- Wall of a cup that hangs under a carriage plate. A hydraulic ram stands on the cup's floor, so the wall carries its thrust upward into the plate.
- Datum: the ram's seat on the floor. The plate's underside is 208 above it, with a 248 hole.
- The floor has a 246.5 spigot that enters the wall from below. Its shoulder is 7 below the datum and 280 across.
- Inside, a cylinder end of 230 comes down to 8 above the datum.
- Outside, a plate with a 320 hole swivels round the cup.
- Load: 442 kN from the ram. Braking forces of 41 kN, acting 440 below the datum, bend it as well.
- Wet and gritty. Eighty a year.

The wall is a plain ring in tension, so a length sawn from S355 tube and bored does it: 298 outside, 248 inside, 215 long. The bore lets the cylinder end pass with 9 all round, and matches the hole in the plate. Outside, 11 remain to the swivelling plate.

At 25 thick the section is 21,400 mm2, so 442 kN give 21 MPa. Bending at the top, 41 kN x 0.648 m, adds 20.

The weld decides, not the tube. The floor's shoulder is 280 across and the tube 298, which leaves a 9 step for a fillet. Its 6.4 throat sees 79 MPa from the ram and about 45 from bending, which suits S355. A thinner tube would shrink that step.

The tube must be bored before the spigot can centre it. As rolled it strays by 1% across and 10% in the wall, together up to 8 on the bore, and the spigot has only 1.5 of play. So it starts as 298.5 x 32 tube and is bored to 248 right through. The outside stays as rolled: 3 over still leaves 9 to the swivelling plate, and 3 under leaves a 7.7 step, where the weld sees 92 and 53 MPa. The ends stay as sawn, since the ram's seat is cut after welding.

The part in build123d (millimetres):

```python
"""Cup wall. z = 0 is its lower end, on the floor's shoulder, 7 below the ram's seat."""

from build123d import *

YOKE_Z = 525
YOKE_T = 49
RING_Z = YOKE_Z + YOKE_T
RING_H = 80
RING_FACED = 6
CARRIAGE_Z = RING_Z + RING_H
CUP_Z = 395
CUP_FLOOR_T = 45
CUP_STEP = 7
CUP_D = 298
CUP_WALL = 25
RAM_Z = CUP_Z + CUP_FLOOR_T
CUP_L = CARRIAGE_Z - RING_FACED - RAM_Z + CUP_STEP
ON = (Align.CENTER, Align.CENTER, Align.MIN)

with BuildPart() as wall:
    Cylinder(CUP_D / 2, CUP_L, align=ON)
    Hole(CUP_D / 2 - CUP_WALL)

result = wall.part
```
